- Window over the navigation light in the leading edge of a drone's right wing tip.
- Datum: a vertical axis 14 mm ahead of the leading edge. The tip is cut away to a 33 mm radius about it.
- The tip's outer surface must run on unbroken across the window: a rounded wing nose, slightly swept, about 25 mm high at the back of the cut.
- The light is 8 mm across and points forward. Its front end is 24 mm behind the datum.
- The light is fitted first.
- Load: air pressure at 25 m/s, rain, insects and careless hands.
- 60 a year.

The lens has to be clear, and it curves in two directions. At 60 a year a polished mould doesn't pay, so I print it in clear resin.

Outside it repeats the wing tip's own surface, so air and rain meet no step. Its back edge is an arc of 32.85 mm radius, 0.15 mm less than the cut, which is the glue gap. The arc lets the lens slide straight in from the front and centre itself. Along the leading edge it is about 58 mm long, and 19 mm deep in the middle.

The shell is about 1.5 mm thick and hollow behind. That is stiff enough for a part this short and curved, and it leaves some 8 mm in front of the light. The back is open, so the light reaches in without a hole in the lens.

The part in build123d (millimetres):

```python
"""Right tip lens, built where it stands on the aircraft: x runs aft from the nose, y to the right and z up. The datum's axis stands at LENS_AT."""

import math
from collections import namedtuple
from functools import cache
from build123d import *

WING_WALL = 0.5
BOND = 0.15  # epoxy bond line
ROOT_Y = 362
Panel = namedtuple("Panel", "y le te z incidence camber thickness wall")
WING = Panel((ROOT_Y, 2290), (795, 888), (1313, 1160), (561, 569), 1.9, 0.028, 0.131, WING_WALL)
FOIL_STEPS = [k / 14 for k in range(-14, 15)]  # round a section: the square is the share of the chord, the sign the face
TIP_JOINT = (2262, 2334)  # y at the leading and the trailing edge
TIP_ROWS = [((893, 2310, 570), (1153, 2362, 563)), ((907, 2355, 574), (1152, 2390, 569)), ((938, 2398, 581), (1155, 2417, 578)), ((990, 2434, 589), (1161, 2441, 588)), ((1070, 2460, 598), (1170, 2463, 599)), ((1160, 2478, 607), (1180, 2480, 609))]
SPAR_Z = 571
LENS_AT = (888, 2345)
LENS = 33
LIGHT_AT = (924, 2345, 575)
TIP_SPIGOT = 15


def spline(points):
    return Edge.make_spline(list(points), parameters=list(range(len(points))))


def lines(*points):
    return [Edge.make_line(a, b) for a, b in zip(points, points[1:])]


def along(panel, pair, y):
    return pair[0] + (pair[1] - pair[0]) * (y - panel.y[0]) / (panel.y[1] - panel.y[0])


def ordinate(panel, s, side):
    """Height of a NACA four-digit section over its chord line, as a share of the chord; side 1 is the upper face."""
    s = min(max(s, 0), 1)
    half = 5 * panel.thickness * (0.2969 * s**0.5 - 0.126 * s - 0.3516 * s**2 + 0.2843 * s**3 - 0.1036 * s**4)
    return panel.camber * ((0.8 * s - s * s) / 0.16 if s < 0.4 else (0.2 + 0.8 * s - s * s) / 0.36) + side * half


def foil_z(panel, x, y, side):
    """Height of the inside of a panel's skin; side 0 gives the camber line."""
    le, te = along(panel, panel.le, y), along(panel, panel.te, y)
    return along(panel, panel.z, y) - (x - le) * math.tan(math.radians(panel.incidence)) + (te - le) * ordinate(panel, (x - le) / (te - le), side)


def foil_wire(spot, across, off):
    """A section from the lower trailing edge round the nose, off outside the curve that spot gives."""
    points = [spot(t) + (spot(t + 0.001) - spot(t - 0.001)).cross(across).normalized() * off for t in FOIL_STEPS]
    return Wire([spline(points), *lines(points[-1], points[0])])


def panel_section(panel, y0, y1, off, back=1.0):
    """A panel's upright section from y0 at the leading edge toward y1 at the trailing edge, as far as the share back."""
    le, te = Vector(along(panel, panel.le, y0), y0), Vector(along(panel, panel.te, y1), y1)

    def spot(t):
        p = le + (te - le) * (t * t * back)
        return Vector(p.X, p.Y, foil_z(panel, p.X, p.Y, math.copysign(1, t)))

    return foil_wire(spot, Vector(0, 0, 1).cross(te - le).normalized(), off)


def tip_section(le, te, off, back=1.0):
    le, chord = Vector(le), Vector(te) - Vector(le)
    across = Vector(0, 0, 1).cross(chord).normalized()
    return foil_wire(lambda t: le + chord * (t * t * back) + chord.cross(across) * ordinate(WING, t * t * back, math.copysign(1, t)), across, off)


@cache
def tip_shell():
    """The wing tip with its spigot, hollow as far as it is thick enough."""
    inboard = [y - TIP_SPIGOT for y in TIP_JOINT]
    outside = Solid.make_loft([panel_section(WING, *TIP_JOINT, WING_WALL), *(tip_section(*row, WING_WALL) for row in TIP_ROWS)])
    room = Solid.make_loft([panel_section(WING, *[y + 3 for y in TIP_JOINT], -1, 0.86), *(tip_section(*row, -1, 0.82) for row in TIP_ROWS[:4])])
    spigot = Solid.make_loft([panel_section(WING, *ends, -BOND, 0.92) for ends in (inboard, TIP_JOINT)], ruled=True)
    way = Solid.make_loft([panel_section(WING, *[y + run for y in TIP_JOINT], -2.2, 0.8) for run in (-TIP_SPIGOT - 2, 6)], ruled=True)
    pillar = Solid.make_cylinder(7, 80, Plane((LIGHT_AT[0] + 7, LIGHT_AT[1], SPAR_Z - 40)))
    return (outside + spigot) - (room - pillar) - way


@cache
def make_right_lens():
    shell = tip_shell()
    with BuildPart() as lens:
        add(shell)
        with Locations((*LENS_AT, SPAR_Z)):
            Cylinder(LENS - BOND, 80, mode=Mode.INTERSECT)
    return lens.part


result = make_right_lens()
```
